The bed of a belt conveyor is a channel, open downward, whose side walls rest on the top bar of each of two stands; this plate ties the front wall to the bar, and 200 are needed a year. Measured along the conveyor from the middle of the 40 mm wide bar, and up from its top, the wall has a 9 mm hole for an M8 bolt 41 mm toward the drive end and 17 mm up, with the nut inside the bed, where it is reached from below. A motor plate begins 56 mm toward the drive end (or, lower than the bar's top, 22 mm) and other plates on the wall begin 41 mm up; the joint takes at most a 200 N push along the conveyor, in dry air with wood dust.

The bed's weight rests on the bar, so this plate only keeps the wall in place. It is a flat piece of 5 mm S235, 95 × 38 mm, laser-cut, welded upright on the bar and painted.

Its shape follows the bolt. The bolt stands 21 mm past the bar's edge, so a spanner gets to the nut from below. The plate therefore runs 55 mm toward the drive end, which leaves 9.5 mm of steel beyond the 9 mm hole and 1 mm to the motor plate. The other end stops at 40 mm. The height of 38 mm stays 3 mm under the plates above.

The push acts 17 mm above the weld: 200 × 17 = 3,400 N mm. Over the 40 mm that stands on the bar, that is 3,400 / 1,333 = 2.6 MPa.

CAD program (CadQuery, mm):

```python
"""Front head plate."""

import cadquery as cq

CLEAR = {4: 4.5, 5: 5.5, 6: 6.6, 8: 9}
PLATE_R = 2
HEAD_PLATE_X, HEAD_PLATE_H, HEAD_PLATE_T, HEAD_BOLT_X = (-55, 40), 38, 5, -41
BED_Z = 1001
LOW_BOLT_Z = BED_Z + 17


def make_front_head_plate():
    left, right = HEAD_PLATE_X
    return (
        cq.Workplane("XY")
        .moveTo(left, 0)
        .lineTo(right, 0)
        .lineTo(right, HEAD_PLATE_H)
        .lineTo(left, HEAD_PLATE_H)
        .close()
        .extrude(HEAD_PLATE_T)
        .edges("|Z and >Y")
        .fillet(PLATE_R)
        .cut(
            cq.Workplane("XY")
            .center(HEAD_BOLT_X, LOW_BOLT_Z - BED_Z)
            .circle(CLEAR[8] / 2)
            .extrude(HEAD_PLATE_T)
        )
    )


result = make_front_head_plate()
```
